- Inside a 32 A charging plug, this part locks five contact pins into the nose and carries a circuit board.
- Positions are (sideways, up) from the plug's axis; depths run back from its face.
- Power pins at (0, 0) and (±16, 0): 9 mm collars end at 37 mm, 6 mm barrels at 47. Signal pins at (±8, 11.2): 6 mm collars end at 37, then 1.5 mm tails.
- Nose bosses for 2.5 mm screws end at 37 mm, at (±8, −13.9) and (0, 9.2). Screw heads are 2.05 mm high.
- Room: 23 mm radius, 16 mm upward; 8.4 mm towers at (±17, 11.5) and (0, −21.4).
- Board: front at 42 mm, 22.6 mm wide. Its 3 mm thermistors at (±10, 0) reach the outer pins' collars.
- The outer pins are live, at 230 V and up to 110 °C; shield the board from them.
- The cores are already crimped on, and pass a 5 mm gap.
- Plugging in pushes the pins back with 100 N in all.
- 20,000 a year.

Because the cores are crimped first, a plate with closed holes could not be fitted. Each power pin's hole therefore has a 5 mm slot to the plate's edge: the core goes in sideways, then the plate slides forward over the barrel.

The plate is 2.5 mm thick and lies on the nose's bosses and the pins' collars. Of its three screws, the upper bears most of the push of plugging in: 100 × 13.9 / 23.1 = 60 N if it acts on the axis.

Round the live barrels stand tubes with walls of about 1.2 mm. They reach 48 mm, 1 mm past the barrels' ends, and their slots face away from the board. Shorter tubes at the earth and signal pins carry the board 5 mm behind the plate's front. The screw heads end at 2.5 + 2.05 = 4.55 mm, so they stay clear of it.

The part is moulded in glass-filled, flame-retardant PA6, for the hot contacts. The pins' holes and the slots widen to the rear, so their steel stands in one mould half and butts on the flat other half. The thermistors' holes bite 0.1 mm into the sides of the live tubes. If they ended at the board, 5 mm behind the plate's front, the tubes would overhang the holes' steel and form an undercut. So these holes run on as grooves to the tubes' ends, widening from 3.25 mm across to 3.4 mm; that leaves the tubes' walls 1.06 mm there.

The model, in FreeCAD:

```python
"""Pin retainer. z = 0 is the plate's front, 37 mm behind the plug's face; z points forward to that face, and y up."""

import math
import FreeCAD as App
import Part
from FreeCAD import Vector

DRAFT = 0.6
SCREW_CLEAR = 2.7
PE, N, L1, L2, L3, CP, PP = (0, 0), (16, 0), (-16, 0), (-8, -13.9), (8, -13.9), (8, 11.2), (-8, 11.2)
RETAINER_SCREWS, RETAINER_T, RETAINER_TUBE, RETAINER_COLLAR = [L2, L3, (0, 9.2)], 2.5, 11, 5
CORE_SLOT = 5
PROBES = [(10, 0), (-10, 0)]
PROBE_D = 3
POWER_PIN = (6, 7.2, 5, 2, 9, 6, 10)
PILOT_PIN = (3, 4.35, 3, 1.3, 6, 1.5, 8)


def slope(length, angle=DRAFT):
    return length * math.tan(math.radians(angle))


def peg(places, d, root, tip, angle=DRAFT):
    """Drafted round bosses, or the pins that form holes: d across at z = root, narrowing to z = tip."""
    length = abs(tip - root)
    return [Part.makeCone(d / 2, d / 2 - slope(length, angle), length, Vector(x, y, root), Vector(0, 0, tip - root))
            for x, y in places]


def slot_section(depth):
    """Outline of a core slot along +x, at a depth below z = 0."""
    grow = slope(depth)
    x0, x1, y = -grow, 20 + grow, CORE_SLOT / 2 + grow
    return Part.makePolygon([Vector(x0, -y, -depth), Vector(x1, -y, -depth), Vector(x1, y, -depth),
                             Vector(x0, y, -depth), Vector(x0, -y, -depth)])


plate = Part.makeBox(23.6, 32.2, RETAINER_T, Vector(-11.8, -17, -RETAINER_T))
plate = plate.makeFillet(3, [e for e in plate.Edges if e.BoundBox.ZLength > RETAINER_T / 2])

r = 11 / 2
wings = Part.Wire([
    Part.LineSegment(Vector(L1[0], -r, 0), Vector(N[0], -r, 0)).toShape(),
    Part.Arc(Vector(N[0], -r, 0), Vector(N[0] + r, 0, 0), Vector(N[0], r, 0)).toShape(),
    Part.LineSegment(Vector(N[0], r, 0), Vector(L1[0], r, 0)).toShape(),
    Part.Arc(Vector(L1[0], r, 0), Vector(L1[0] - r, 0, 0), Vector(L1[0], -r, 0)).toShape(),
])
wings = Part.Face(wings).extrude(Vector(0, 0, -RETAINER_T))
retainer = plate.fuse(wings).removeSplitter()

# Shields between the live barrels and the board, and collars that carry the board
retainer = retainer.multiFuse(
    peg([N, L1], 9, -RETAINER_T, -RETAINER_TUBE) + peg([PE], 9, -RETAINER_T, -RETAINER_COLLAR)
    + peg([CP, PP], 4.4, -RETAINER_T, -RETAINER_COLLAR)).removeSplitter()

# Holes for tails and thermistors. The barrels' holes are slotted, so that the retainer goes on over the crimped cores; all widen to the rear
# The thermistors' holes bite into the live tubes, and run on as grooves to the tubes' ends, so that no undercut is left
core_slot = Part.makeLoft([slot_section(0), slot_section(RETAINER_TUBE)], True, True)
for (x, y), angle in ((N, 0), (L1, 180), (PE, 270)):
    placement = App.Placement(Vector(x, y, 0), App.Rotation(Vector(0, 0, 1), angle))
    retainer = retainer.cut(core_slot.transformed(placement.toMatrix()))
for pin in (peg([PE, N, L1], POWER_PIN[5] + 0.5, -RETAINER_TUBE, 0) + peg([CP, PP], PILOT_PIN[5] + 0.3, -RETAINER_COLLAR, 0)
            + peg(PROBES, PROBE_D + 0.25 + 2 * slope(RETAINER_TUBE - RETAINER_COLLAR), -RETAINER_TUBE, 0)):
    retainer = retainer.cut(pin)
for x, y in RETAINER_SCREWS:
    retainer = retainer.cut(Part.makeCylinder(SCREW_CLEAR / 2, RETAINER_T + 2, Vector(x, y, -RETAINER_T - 1)))

result = retainer.removeSplitter()
Part.show(result)
```
